Design the piece that carries a hollow drive spindle through the front wall of a machine, and to which a flexible shaft is coupled. Stations count forward from the wall's outer face.

- Wall: 2 mm steel, hole 60.4, four 4.5 mm holes on a 76 circle, screws from inside.
- Spindle: two 6004 bearings (20 x 42 x 12) at -14 to -2 and -34 to -22. Their outer rings are 35 inside. The spindle's 25 mm nose ends at +6.
- Shaft: its 35.94 mm spigot enters 6 mm. Its 54 mm collar lies on a face at +29 and is clamped by an M64 x 1.5 nut whose rim comes back to +17.
- Motor carrier: a 56 mm bore comes from behind up to -8, with two M5 x 12 countersunk screws at -18, 30° either side of the top, heads flush at radius 34.
- A 40 mm coupling starts at -40.
- 1.9 N m at 1500 rpm, 100 N pull along the axis, dry dust. 300 a year.

Bearings, motor carrier and shaft spigot must share one axis, so one turned piece of 6061-T6 holds all three. Bearing seat, throat, carrier seat and wall pilot are cut in one chucking.

The 42 mm bearing bore runs in from the back to a shoulder at -2. The throat ahead of it is 36 mm, so the shoulder touches only the outer ring. A circlip groove behind the rear bearing takes thrust the other way.

The outside is 55.98 mm, 0.02 under the carrier's bore, and ends at -40. The two M5 threads break into the bore in the 8 mm gap between the bearings, 1.5 mm clear of each. The screw tips stop at radius 22, outside the 21 mm bore radius.

In front, an 86 x 5 mm flange has four M4 threads. At 1.9 N m each takes about 13 N. The M64 thread runs back to a 2.65 mm relief, and its 66 mm shoulder at 16.5 leaves the nut 0.5 mm, so the nut clamps the collar before it bottoms.

The model, in OpenSCAD:

```openscad
// Output housing. Flange and threaded boss outside the front wall; inside it
// the bearing barrel, which centres the motor's bell housing. z counts forward
// from the wall's outer face; x is up.

$fn = 180;
eps = 0.01;

FLANGE_D = 86;
FLANGE_T = 5;
FLANGE_PCD = 76;
BOSS_D = 66;
BOSS_END = 16.5;
NOSE_END = 29;
THREAD_D = 64;
RELIEF_W = 2.65;
PILOT_D = 59.8;
PILOT_END = -8;
BELL_SEAT = 55.98;
HOUSING_END = -40;
THROAT_D = 36;
BEARING_OD = 42;  // 6004: outside, width
BEARING_W = 12;
SHOULDER = -2;
SPACER_L = 8;
BEARINGS = [SHOULDER - BEARING_W, SHOULDER - 2 * BEARING_W - SPACER_L];
BORE_GROOVE = [44.5, 1.85];
BELL_D = 68;
BELL_SCREW_AT = -18;
BOSS_FILLET = 2;
FLANGE_HOLE_R = 2;
BELL_SCREW_R = 2.5;

HOUSING_BORE = [
    [BEARING_OD + 1.6, HOUSING_END],
    [BEARING_OD, HOUSING_END + 0.8],
    [BEARING_OD, SHOULDER],
    [THROAT_D, SHOULDER],
    [THROAT_D, NOSE_END - 0.8],
    [THROAT_D + 1.6, NOSE_END]
];
THREAD_RELIEF_D = THREAD_D - 2.4;

// Foot of the boss, rounded into the flange.
BOSS_FOOT = [
    for (i = [0 : 24])
        let (a = 180 + 90 * i / 24)
        [BOSS_D + 2 * BOSS_FILLET * (1 + cos(a)), FLANGE_T + BOSS_FILLET * (1 + sin(a))]
];

// Half section of a round piece from [diameter, z] corners.
module half_section(points) {
    polygon([for (p = points) [p[0] / 2, p[1]]]);
}

module groove(inner_d, outer_d, z, width) {
    half_section([[inner_d, z], [outer_d, z], [outer_d, z + width], [inner_d, z + width]]);
}

module housing_section() {
    difference() {
        half_section(concat(
            HOUSING_BORE,
            [
                [THREAD_D - 2, NOSE_END],
                [THREAD_D, NOSE_END - 1],
                [THREAD_D, BOSS_END],
                [BOSS_D, BOSS_END]
            ],
            BOSS_FOOT,
            [
                [FLANGE_D - 2, FLANGE_T],
                [FLANGE_D, FLANGE_T - 1],
                [FLANGE_D, 0],
                [PILOT_D, 0],
                [PILOT_D, PILOT_END + 0.4],
                [PILOT_D - 0.8, PILOT_END],
                [BELL_SEAT, PILOT_END],
                [BELL_SEAT, HOUSING_END + 1],
                [BELL_SEAT - 2, HOUSING_END]
            ]
        ));
        groove(THREAD_RELIEF_D, BOSS_D, BOSS_END, RELIEF_W);
        groove(THROAT_D, BORE_GROOVE[0], BEARINGS[1], -BORE_GROOVE[1]);
    }
}

module housing() {
    difference() {
        rotate_extrude() housing_section();

        // Flange screws
        for (angle = [0 : 90 : 270])
            rotate([0, 0, angle])
                translate([FLANGE_PCD / 2, 0, -eps])
                    cylinder(r = FLANGE_HOLE_R, h = FLANGE_T + 2 * eps);

        // Bell screws, radial through the barrel wall
        for (angle = [-30, 30])
            rotate([0, 0, angle])
                translate([BELL_D / 4, 0, BELL_SCREW_AT])
                    rotate([0, 90, 0])
                        cylinder(r = BELL_SCREW_R, h = BELL_D / 4);
    }
}

housing();
```
